Two wheel cables come up beside a motor driver and need a firm hold before they reach its sockets.

Take the driver's middle on the deck as origin, x along the robot, y outboard. The driver's foot is 150 × 97 mm and is held by four M4 screws at (±69, ±38) into nuts in the deck. Your part may sit under it. The cables are to be held at x = ±125, y = 35, 100 mm above the deck, running along x. Each is about 6 mm thick and lies in a split rubber grommet made for a 12 mm hole in 2 mm sheet.

The cables arrive with their plugs already on, and these don't pass a 12 mm hole. Each cable twists up to 100° either way as its wheel steers, and pulls with a few newtons. Another cable rises through the deck at (−100, −10) in a grommet 24 mm across. We need 40 pieces a year.

One folded sheet does it, held by the driver's own screws, so the deck needs no further holes. The base is 242 × 110 mm and lies between driver and deck. From its ends rise two uprights, 40 mm wide and 114 mm high, with their outer faces at x = ±125.

Because the plugs are already on, a closed hole won't do. Each upright has a 12 mm hole at 100 mm with an 8 mm slot up to its top edge. The cable drops in from above, and the grommet, wider than the slot, stays in the hole.

The sheet is 2 mm thick because the grommet's groove asks for it. 5052-H32 folds well at a 2 mm inner radius. The uprights' top corners are rounded to 4 mm, as cables and hands pass them. A 28 mm hole in the base clears the neighbouring grommet. Laser cutting and two bends need no special tool.

The model, in build123d:

```python
"""Cable bracket."""

import math
from build123d import *

CUT = Mode.SUBTRACT
MIDDLE = [(0, 0)]
SIDES = (1, -1)  # the ends at +x and -x
CORNERS = [(1, 1), (-1, 1), (-1, -1), (1, -1)]
CLEAR = {3: 3.4, 4: 4.5, 5: 5.5, 6: 6.6, 10: 11}


def four(x, y, centre=(0, 0)):
    """The corners of a rectangle, from its half sizes."""
    return [(centre[0] + sx * x, centre[1] + sy * y) for sx, sy in CORNERS]


def shifted(points, by):
    return [(x + by[0], y + by[1]) for x, y in points]


PLATE_Z, PLATE_T = 222, 8
PLATE_TOP = PLATE_Z + PLATE_T
TUBE = 30
FRAME_POST_L = 17
FRAME_Z = PLATE_TOP + FRAME_POST_L
FRAME_TOP = FRAME_Z + TUBE
DECK_T = 3
DECK_TOP = FRAME_TOP + DECK_T
GUARD_GROMMETS = [(270, 160), (-100, 280), (-270, -160), (100, -280)]
DRIVER_Y = 290
DRIVER_HOLES = four(69, 38)
BRACKET_HALF, BRACKET_W, BRACKET_TOP, UPRIGHT_W, GROMMET_Z, GROMMET_SLOT = 125, 110, 394, 40, 380, 8
GROMMET_Y = DRIVER_Y + (BRACKET_W - UPRIGHT_W) / 2
GROMMET_HOLE, BIG_GROMMET_HOLE = 12, 20
SHEET = 2


def rod(d, z0, z1, at=MIDDLE, plane=Plane.XY, mode=Mode.ADD):
    with BuildSketch(plane.offset(z0)) as section:
        with Locations(*at):
            Circle(d / 2)
    extrude(section.sketch, z1 - z0, dir=plane.z_dir, mode=mode)


def holes(d, z0, z1, at=MIDDLE, plane=Plane.XY):
    rod(d, z0, z1, at, plane, CUT)


def block(length, width, z0, z1, at=MIDDLE, r=0, plane=Plane.XY, mode=Mode.ADD):
    with BuildSketch(plane.offset(z0)) as section:
        with Locations(*at):
            RectangleRounded(length, width, r) if r else Rectangle(length, width)
    extrude(section.sketch, z1 - z0, dir=plane.z_dir, mode=mode)


def pocket(length, width, z0, z1, at=MIDDLE, r=0, plane=Plane.XY):
    block(length, width, z0, z1, at, r, plane, CUT)


def bend(plane, a, b, angle, t):
    """A bend of inner radius t on the edge a to b of a sheet that lies to its right. Gives the flange's plane: origin mid-edge, y outward."""
    a, b = plane.from_local_coords(a), plane.from_local_coords(b)
    along, middle = (b - a).normalized(), (a + b) / 2
    axis = Axis(middle + plane.z_dir * (2 * t if angle > 0 else -t), along * math.copysign(1, angle))
    with BuildSketch(Plane(middle + plane.z_dir * t / 2, along, plane.z_dir.cross(along))) as edge:
        Rectangle((b - a).length, t)
    revolve(edge.sketch, axis, abs(angle))
    swung = lambda v: v.rotate(Axis((0, 0, 0), along), angle)
    return Plane(axis.position + swung(middle - axis.position), along, swung(plane.z_dir))


def flange(plane, a, b, angle, t, length):
    face = bend(plane, a, b, angle, t)
    block(math.dist(a, b), length, 0, t, [(0, length / 2)], plane=face)
    return face


x, y, eye = BRACKET_HALF - 2 * SHEET, BRACKET_W / 2, GROMMET_Y - DRIVER_Y
with BuildPart() as bracket:
    block(2 * x, 2 * y, 0, SHEET)
    for s in SIDES:
        flange(Plane.XY, *[(s * x, y), (s * x, y - UPRIGHT_W)][::s], 90, SHEET, BRACKET_TOP - DECK_TOP - 2 * SHEET)
    holes(CLEAR[4], 0, SHEET, DRIVER_HOLES)
    holes(BIG_GROMMET_HOLE + 8, 0, SHEET, shifted(GUARD_GROMMETS[1:2], (0, -DRIVER_Y)))
    holes(GROMMET_HOLE, -BRACKET_HALF, BRACKET_HALF, [(eye, GROMMET_Z - DECK_TOP)], Plane.YZ)
    pocket(GROMMET_SLOT, 2 * (BRACKET_TOP - GROMMET_Z), -BRACKET_HALF, BRACKET_HALF, [(eye, BRACKET_TOP - DECK_TOP)], plane=Plane.YZ)
    fillet(bracket.edges().filter_by(Axis.X).group_by(Axis.Z)[-1], 4)

result = bracket.part
```
